On the back of the left wrist, a housing holds an air distributor that splits one hose into five tubes; this is its lower part. Take x across, y toward the fingers and z up from its underside, all from its middle. The distributor, 60 × 8 mm at its tube axes and tapering by 1° a side toward its foot, stands at y −3 with its foot at z 1.8 and its tube axes at z 9.5. Hose and thumb tube, both 4 mm inside and 7 mm outside, leave rearwards at x −25 and 25 over 4.6 mm spigots with barb crests at y −10. Four tubes leave forwards within 44 mm centred on x 6. A lid closes at z 17, held by 2.2 mm screws from below at (±14, −13) into lid posts that end at z 9. A mount underneath takes 2.2 mm screws at (−16.9, 9.9) and (−15.6, 16.8). The hose may be pulled with 20 N. 20,000 a year.

The tubes have to be laid in from above, so every opening in the wall is a notch that is open at the top and widens upward. That also lets the tub leave its mould without side cores. It is moulded in ABS, 78 × 50 × 17 mm with 1.8 mm walls that lean outward by 0.4 mm.

Two ribs across each rear tube guard it against a pull. The first, at y −9, has a 6.4 mm eye that presses the stretched tube onto the spigot just behind the barb's crest. The second, at y −19, pinches the 7 mm tube to 6.6 mm. Both stop at z 9.4, just under the tube axis, and leave the upper half to the lid. The first has to hold the full pull: 20 N on the tube's 25.9 mm² is 0.77 MPa, which stretches a soft hose of about 3 MPa by a quarter. It thins to about 6.2 mm in the second eye, which then lets go, and to 6.9 mm on the spigot, where a 7.0 mm eye would let go too and leave the barb alone.

Under that pull the wall on the spigot would be 1.38 mm thick at the tube's free end and 1.14 mm toward the barb, 1.26 mm on average. The 6.4 mm eye presses it to 0.9 mm, by 29%. The wall can't spread round the tube, so it resists with about 4 MPa: that makes 1.1 MPa on the 48 mm² of eye and spigot, and holds about 28 N at a friction of 0.5, without the barb. A 6.6 mm eye would only just reach 20 N. The lid's designer is asked for the same 6.4 mm in the upper half of this eye. Friction and softness are estimates, so a hose must still bear 20 N in a pull test.

A frame 2 mm high, with 0.3 mm of play on each side, locates the distributor. Hollow pillars 9 mm high sink the lid screws and leave 1.5 mm under their heads. A narrow rear notch at x −9 stays empty.

The part in FreeCAD (millimetres):

```python
"""Manifold base left."""

import math
import FreeCAD as App
import Part
from FreeCAD import Vector

SMALL_DRAFT = 0.6
MANIFOLD_SPLAY = 11
MANIFOLD_W, MANIFOLD_L, MANIFOLD_H, MANIFOLD_R = 78, 50, 19, 4
MANIFOLD_SIDE_BOW, MANIFOLD_FRONT_BOW, MANIFOLD_WALL, MANIFOLD_TAPER = 3, 4, 1.8, 0.4
LID_T = 2
TUB_H = MANIFOLD_H - LID_T
NOTCH_W, SPARE_NOTCH, SPARE_NOTCH_W = 9, -9, 5
INLETS = (-25, 25)
FRONT_NOTCH, FRONT_NOTCH_W = 6, 44  # for the four branches
PORT_H = 9.5
GALLERY = (60, 8, 13)
GALLERY_Y = -3
MANIFOLD_SCREWS = ((-14, -13), (14, -13))
PILLAR_H, SCREW_FLOOR = 9, 1.5
SADDLE_X = -18.5
SADDLE_SCREWS = (6.5, 13.5)
JAW, JAW_EYES = (11, 1.4), ((-9, 6.4), (-19, 6.6))  # y and bore: the first eye grips the tube behind its barb, even when a pull thins it; the second pinches it at the wall
SMALL_SCREW_D = 2.2
SMALL_HEAD_D = 4.2


def bowed(crown, facing, half_chord, rise):
    """The centre and radius of the disc whose rim makes one bowed side of an outline."""
    radius = (half_chord**2 + rise**2) / (2 * rise)
    return crown - facing * radius, radius


def manifold_outline(inset, z):
    x, y, back = MANIFOLD_W / 2, MANIFOLD_L / 2, MANIFOLD_FRONT_BOW / 2
    front, front_r = bowed(Vector(0, y, 0), Vector(0, 1, 0), x - MANIFOLD_SIDE_BOW, MANIFOLD_FRONT_BOW)
    side, side_r = bowed(Vector(x, -back, 0), Vector(1, 0, 0), y - back, MANIFOLD_SIDE_BOW)

    # centres of the rounded corners on the right, the same for every inset
    near, far = side_r - MANIFOLD_R, front_r - MANIFOLD_R
    rear_y = MANIFOLD_R - y
    rear_corner = Vector(side.x + math.sqrt(near**2 - (rear_y - side.y) ** 2), rear_y, 0)
    between = front - side
    distance = between.Length
    along = between * (1 / distance)
    across = Vector(-along.y, along.x, 0)
    a = (near**2 - far**2 + distance**2) / (2 * distance)
    front_corner = side + along * a + across * math.sqrt(near**2 - a**2)

    # directions from those centres to the ends of their arcs
    down = Vector(0, -1, 0)
    rear_out = (rear_corner - side).normalize()
    front_out = (front_corner - side).normalize()
    front_up = (front_corner - front).normalize()
    r = MANIFOLD_R - inset
    right = [
        rear_corner + down * r,
        rear_corner + (down + rear_out).normalize() * r,
        rear_corner + rear_out * r,
        Vector(x - inset, -back, 0),
        front_corner + front_out * r,
        front_corner + (front_out + front_up).normalize() * r,
        front_corner + front_up * r,
    ]
    left = [Vector(-p.x, p.y, 0) for p in reversed(right)]
    points = [Vector(p.x, p.y, z) for p in right + [Vector(0, y - inset, 0)] + left]
    edges = [Part.Arc(*points[i:i + 3]).toShape() for i in range(0, len(points) - 2, 2)]
    edges.append(Part.LineSegment(points[-1], points[0]).toShape())
    return Part.Wire(edges)


def notch(x, width, y0, y1):
    """A way for tubes, open toward the lid."""
    z = PORT_H - 1
    half = width / 2
    left, right = Vector(x - half, y0, z), Vector(x + half, y0, z)
    edges = Part.makePolygon([left, Vector(x - half - 0.5, y0, MANIFOLD_H), Vector(x + half + 0.5, y0, MANIFOLD_H), right]).Edges
    if width <= NOTCH_W:
        edges.append(Part.Arc(right, Vector(x, y0, z - half), left).toShape())
    else:
        r = NOTCH_W / 2
        flat = half - r
        k = r * math.sqrt(0.5)
        low_left, low_right = Vector(x - flat, y0, z - r), Vector(x + flat, y0, z - r)
        edges += [
            Part.Arc(right, Vector(x + flat + k, y0, z - k), low_right).toShape(),
            Part.LineSegment(low_right, low_left).toShape(),
            Part.Arc(low_left, Vector(x - flat - k, y0, z - k), left).toShape(),
        ]
    return Part.Face(Part.Wire(edges)).extrude(Vector(0, y1 - y0, 0))


def manifold_notches():
    reach = MANIFOLD_L / 2 + 1
    rear = (*((x, NOTCH_W) for x in INLETS), (SPARE_NOTCH, SPARE_NOTCH_W))
    return [notch(FRONT_NOTCH, FRONT_NOTCH_W, 13, reach), *(notch(x, width, -reach, 4 - reach) for x, width in rear)]


def manifold_tub(inset):
    """The outside or the inside of the base."""
    tub = Part.makeLoft([manifold_outline(inset + MANIFOLD_TAPER, inset), manifold_outline(inset, TUB_H)], True, True)
    return tub.makeFillet(2.3 - inset, [e for e in tub.Edges if e.CenterOfMass.z < inset + 0.1])


def rectangle(x, y, z, width, length):
    w, l = width / 2, length / 2
    return Part.makePolygon([
        Vector(x - w, y - l, z),
        Vector(x + w, y - l, z),
        Vector(x + w, y + l, z),
        Vector(x - w, y + l, z),
        Vector(x - w, y - l, z),
    ])


def jaws(root, tube):
    """Ribs of the base, from the height of their root to that of the tubes: they grip the hose and the thumb tube against a pull."""
    reach = tube - root - 0.1
    draft = 2 * reach * math.tan(math.radians(SMALL_DRAFT))
    ribs = []
    for x in INLETS:
        for y, eye in JAW_EYES:
            rib = Part.makeLoft([rectangle(x, y, root, *JAW), rectangle(x, y, root + reach, JAW[0] - draft, JAW[1] - draft)], True, True)
            ribs.append(rib.cut(Part.makeCylinder(eye / 2, 2 * JAW[1], Vector(x, y - JAW[1], tube), Vector(0, 1, 0))))
    return ribs


def saddle_screws():
    """In the floor of the base."""
    splay = App.Rotation(Vector(0, 0, 1), -MANIFOLD_SPLAY)
    return [splay.multVec(Vector(SADDLE_X, y, 0)) for y in SADDLE_SCREWS]


def make_manifold_base():
    base = manifold_tub(0).cut(manifold_tub(MANIFOLD_WALL))

    # nest for the distributor
    outer_w, outer_l = GALLERY[0] + 2.8, GALLERY[1] + 2.8
    inner_w, inner_l = GALLERY[0] + 0.4, GALLERY[1] + 0.4
    nest = Part.makeBox(outer_w, outer_l, 2, Vector(-outer_w / 2, GALLERY_Y - outer_l / 2, MANIFOLD_WALL))
    nest = nest.cut(Part.makeBox(inner_w, inner_l, 2, Vector(-inner_w / 2, GALLERY_Y - inner_l / 2, MANIFOLD_WALL)))

    pillars, holes = [], []
    for x, y in MANIFOLD_SCREWS:
        place = Vector(x, y, 0)
        pillars.append(Part.makeCone(3.6, 3.3, PILLAR_H, place))
        holes.append(Part.makeCone(SMALL_HEAD_D / 2 + 0.35, SMALL_HEAD_D / 2 + 0.15, PILLAR_H - SCREW_FLOOR, place))
        holes.append(Part.makeCylinder(SMALL_SCREW_D / 2 + 0.15, PILLAR_H, place))
    for place in saddle_screws():
        holes.append(Part.makeCylinder(SMALL_SCREW_D / 2 + 0.15, MANIFOLD_WALL, place))

    base = base.multiFuse([nest, *pillars]).removeSplitter()
    for tool in holes + manifold_notches():
        base = base.cut(tool)
    return base.multiFuse(jaws(MANIFOLD_WALL, PORT_H)).removeSplitter()


result = make_manifold_base()
Part.show(result)
```
